Two posts, one behind the other, carry the lifting column of a crystal furnace from the cellar floor up to its joint. With the floor as z 0, each post stands on a base plate whose top is at z 25 and ends under a flange at z 2,020. The column's own tubes begin above that flange. They are 350 mm square with centres 350 mm apart, and the posts should continue them.

Together the posts take 80 kN downward and 60 kN m of bending from any side. M24 bolts stand 218 mm to each side of the centreline.

Around z 1,500, hoses enter the front post and rise inside it: one of 27 mm from the left, and one of 27 and one of 48 from the right. Sensor cables cross the rear post at about the same height. Make one part that serves in both places. The cellar is closed. We need 600 a year.

The post continues a 350 mm square tube, so it is the same section: S235 square tube with a 10 mm wall, sawn to 1,995 mm to fill the space between base plate and flange. The load then runs straight down from wall to wall. Two such tubes at 350 mm centres touch, and can be welded to each other as well as to both plates. The bolts lie 43 mm outside the tube's face.

A 160 mm opening goes through both side walls, centred 1,475 mm above the tube's foot. The two hoses from the right need 75 mm side by side, so they can also enter at a slant. With openings on both sides, any tube can stand in front or behind.

The openings are the weakest section. Bending toward the side gives 60 kN m / (2 × 926,000 mm³) = 32 MPa there, far below the steel's 235 MPa. Paint follows welding.

The part in OpenSCAD (millimetres):

```openscad
// Pedestal tube. Its foot is at z = 0, 25 above the cellar floor.

$fn = 192;

COLUMN_TUBE = 350;
COLUMN_WALL = 10;  // wall
COLUMN_JOINT = 2060;
COLUMN_FLANGE_T = 40;
COLUMN_PLATE_T = 25;
PEDESTAL_WAY = [160, [0, 0, 1475]];  // diameter, centre
eps = 0.1;

module rounded_rectangle(wide, high, r) {
    offset(r = r)
        square([wide - 2 * r, high - 2 * r], center = true);
}

module box_section(wide, high, wall) {
    difference() {
        rounded_rectangle(wide, high, 2 * wall);
        rounded_rectangle(wide - 2 * wall, high - 2 * wall, wall);
    }
}

difference() {
    linear_extrude(height = COLUMN_JOINT - COLUMN_FLANGE_T - COLUMN_PLATE_T)
        box_section(COLUMN_TUBE, COLUMN_TUBE, COLUMN_WALL);

    translate(PEDESTAL_WAY[1])
        rotate([0, 90, 0])
            cylinder(d = PEDESTAL_WAY[0], h = COLUMN_TUBE + 2 * eps, center = true);
}
```
